- Connects a worm gearbox to the crank that drives one leg of a walking trainer.
- Datum: the crank's face towards the gearbox. The crank is a 15 mm steel plate with a 25 mm bore, joined to this part for good.
- From 4 to 21 mm sits a 25 × 62 × 17 ball bearing, whose inner ring is 36.6 mm across outside.
- From 21 to 103 mm lies the gearbox's hollow shaft, with a 25 mm bore and a keyway for an 8 × 7 key. A washer on its far end, held by an M6 screw, clamps the stack.
- The crank goes in last, through the bearing.
- Loads: 85 N·m of torque, and 170 N·m of bending at the bearing's middle, turning at 25 rpm.
- Yearly need: 400.

Bending at the bearing governs: 170 N·m / 1.53 cm³ = 111 MPa in a 25 mm shaft, or about 120 MPa with the torque. S355 carries that and welds to the crank without preheating, which a hardenable alloy steel would need.

The seat in the crank is 0.03 mm oversize and 12 mm long. It is pressed in and ends 3 mm below the crank's far face, which leaves a well for the weld. A 33 mm collar, 4 mm thick, sets the bearing's place and touches only its inner ring. At the collar's root is a 0.8 mm radius.

The bearing's seat is slightly over 25 mm for a firm fit, and the rest slightly under, to slide into the gearbox. The shaft ends at 101 mm, 2 mm short of the hollow shaft, so the washer clamps the stack and not the shaft.

The keyway is open at the end: a fitted key couldn't pass the bearing. On a 45 mm key, 6.8 kN gives about 50 MPa.

The model, in CadQuery:

```python
"""Crankshaft. Its keyway is open at the end, so that the key goes in after the shaft has passed the bearing."""

import cadquery as cq

EDGE = 0.5  # lead-in on turned ends
ROOT_R = 0.8  # radius at the root of a loaded journal
SEAT_PRESS = 0.03  # a pin is pressed into its plate, then welded round its collar and at its end
GEAR_L = 76
HOLLOW_OUT = 3
SHAFT_D, KEY_W, KEY_H, KEY_L, KEY_DEPTH = 25, 8, 7, 45, 4  # DIN 6885 key 8 x 7 in a 25 mm shaft
CRANK_BEARING_W = 17
SHAFT_COLLAR = (33, 4)
CRANK_T = 15
CRANK_SUNK = 3

SHAFT_STEP = SHAFT_COLLAR[1] + CRANK_BEARING_W  # a k5 seat for the bearing, and beyond it a sliding fit in the hollow shaft
SHAFT_TIP, SHAFT_TAP = SHAFT_STEP + GEAR_L + 2 * HOLLOW_OUT - 2, 18

depth = CRANK_T - CRANK_SUNK
seat_r = (SHAFT_D + SEAT_PRESS) / 2
journal_r = SHAFT_D / 2 + 0.005
sliding_r = SHAFT_D / 2 - 0.01

shaft = (
    cq.Workplane("XZ")
    .moveTo(0, -depth)
    .lineTo(seat_r - EDGE, -depth)
    .lineTo(seat_r, EDGE - depth)
    .lineTo(seat_r, 0)
    .lineTo(SHAFT_COLLAR[0] / 2, 0)
    .lineTo(SHAFT_COLLAR[0] / 2, SHAFT_COLLAR[1])
    .lineTo(journal_r + ROOT_R, SHAFT_COLLAR[1])
    .tangentArcPoint((journal_r, SHAFT_COLLAR[1] + ROOT_R), relative=False)
    .lineTo(journal_r, SHAFT_STEP - 1)
    .lineTo(sliding_r, SHAFT_STEP)
    .lineTo(sliding_r, SHAFT_TIP - EDGE)
    .lineTo(sliding_r - EDGE, SHAFT_TIP)
    .lineTo(0, SHAFT_TIP)
    .close()
    .revolve(360, (0, 0, 0), (0, 1, 0))
    .faces(">Z")
    .workplane(origin=(0, 0, SHAFT_TIP))
    .hole(6, SHAFT_TAP)
)

keyway = (
    cq.Workplane("YZ", origin=(SHAFT_D / 2 - KEY_DEPTH, 0, SHAFT_TIP))
    .slot2D(2 * KEY_L + KEY_W, KEY_W, 90)
    .extrude(KEY_H)
)

result = shaft.cut(keyway)
```
